The dark box over our wafer prober is a bent 3 mm aluminium hood that needs its right end closed, light-tight and for good. Measure back from the box's front and up from its lower edge.

The hood's end is 560 mm deep and 232 mm high outside, with 8 mm outer radii at its two top bends. The box stands on its corners and presses a foam strip 5 mm wide between them.

A loading door takes the upper front corner. Its edges lie 217.7 mm back and 52.3 mm up, and the seam is to be 0.6 mm. An inner light trap is screwed on behind the seam with four M4 screws: two 230 mm back, at 72 and 203 mm up, and two 42 mm up, at 38 and 122 mm back.

The door's latch has four M3 screws on a 17 mm square, centred 234 mm back and 125 mm up. A gas outlet with an M10 neck passes through at 208 and 44 mm.

Operators reach round this end all day, so with the door shut its top and corners must have no hard edges. Loads are those of handling only. Quantity: 100 a year.

This is a flat plate that has to match the hood's end, so I rout it from 5 mm 5052 aluminium, which welds well to the hood. Once welded, it is painted with it. The rear top corner has the hood's 8 mm radius; the front one belongs to the door.

The outer edges are rounded by 4 mm for the operators' hands. That is why the plate is thicker than the hood: 3 mm could not take this radius. The lower edge stays square, so that its full 5 mm presses on the foam.

The door's corner is cut out from 218.3 mm forward and 51.7 mm upward, which leaves the 0.6 mm seam. The router leaves a radius in the inner corner of this cut, where the door's own corner is square and would touch anything over 2 mm. So I file that corner out square before welding. The strip below it keeps the box's lower edge in one piece along the foam. The cut edges stay square, as a rounding would widen the seam.

Four 4.5 mm holes hold the light trap, four of 3.4 mm take the latch, and one of 10.2 mm the gas outlet.

The model, in build123d:

```python
"""Right wall."""

import math
from build123d import *

UP = (0, 0, 1)
DOWN = (0, 0, -1)
FRONT = (0, -1, 0)
RIGHT = (1, 0, 0)
CUT = Mode.SUBTRACT


def grid(xs, ys, zs=(0,)):
    return [(x, y, z) for x in xs for y in ys for z in zs]


def span(size, middle=0):
    return (middle - size / 2, middle + size / 2)


CLEAR = {3: 3.4, 4: 4.5, 5: 5.5, 6: 6.6, 8: 9, 10: 11}
NECK_PLAY = 0.2  # of a threaded neck in its panel
BOX_W, BOX_D, BOX_H, HOOD_T, END_T = 760, 560, 232, 3, 5
HOOD_R, END_R, SEAM = 5, 4, 0.6
HOOD_X = BOX_W / 2 - END_T
DOOR_X = 166
DOOR_SILL = 52
BEND_Y = HOOD_R + HOOD_T + 1
DOOR_Y = BEND_Y + HOOD_X - DOOR_X
SIDE_TRAP_SCREWS = grid([0], [DOOR_Y + 12], (72, 203)) + grid([0], (38, 122), [DOOR_SILL - 10])
TURN_LATCH_Z, TURN_LATCH_SET, TURN_LATCH_HOLES = 125, 16, grid(span(17), span(17))
PURGE_AT = (208, 44)
PURGE_NECK = (10, 14)


def facing(at, way=UP, x=None):
    """The place at a point whose z axis looks the given way."""
    return Location(Plane(Vector(*at), x_dir=x, z_dir=way))


def block(xs, ys, zs, r=0, along=Axis.Z, mode=Mode.ADD):
    """A box between limits, its edges along one axis rounded."""
    with BuildPart(mode=Mode.PRIVATE) as box:
        with Locations((sum(xs) / 2, sum(ys) / 2, sum(zs) / 2)):
            Box(abs(xs[1] - xs[0]), abs(ys[1] - ys[0]), abs(zs[1] - zs[0]))
        if r:
            fillet(box.edges().filter_by(along), r)
    add(box.part, mode=mode)


def bosses(d, points, way, length, mode=Mode.ADD):
    with Locations(*[facing(p, way) for p in points]):
        Cylinder(d / 2, length, align=(Align.CENTER, Align.CENTER, Align.MIN), mode=mode)


def holes(d, points, way, depth):
    bosses(d, points, way, depth, CUT)


def prism(outline, length, plane=Plane.XY, r=0, mode=Mode.ADD):
    with BuildSketch(plane, mode=Mode.PRIVATE) as sketch:
        Polygon(*[p[:2] for p in outline], align=None)
        if r:
            fillet(sketch.vertices(), r)
    extrude(sketch.sketch, length, dir=plane.z_dir, mode=mode)


def door_corner(gap, mode):
    """The room of the corner door, grown by gap."""
    slant = gap * math.tan(math.radians(22.5))
    corner = [(DOOR_X - gap, -5), (BOX_W, -5), (BOX_W, DOOR_Y + gap), (HOOD_X - slant, DOOR_Y + gap), (DOOR_X - gap, BEND_Y + slant)]
    prism(corner, BOX_H, Plane.XY.offset(DOOR_SILL - gap), mode=mode)


def end_wall(side):
    """Closes one end of the hood; its outer edges are rounded over."""
    with BuildPart(mode=Mode.PRIVATE) as wall:
        block((side * HOOD_X, side * BOX_W / 2), (0, BOX_D), (0, BOX_H))
        fillet(wall.edges().filter_by(Axis.X).group_by(Axis.Z)[-1], HOOD_R + HOOD_T)
        fillet(wall.faces().sort_by(Axis.X)[-(side > 0)].edges().sort_by(Axis.Z)[1:], END_R)
    add(wall.part)


with BuildPart() as wall:
    end_wall(1)
    door_corner(SEAM / 2, CUT)
    with Locations((HOOD_X, 0)):
        holes(PURGE_NECK[0] + NECK_PLAY, [(0, *PURGE_AT)], RIGHT, END_T)
        holes(CLEAR[4], SIDE_TRAP_SCREWS, RIGHT, END_T)
    with Locations(facing((BOX_W / 2, DOOR_Y + TURN_LATCH_SET, TURN_LATCH_Z), RIGHT, FRONT)):
        holes(CLEAR[3], TURN_LATCH_HOLES, DOWN, END_T)

result = wall.part
```
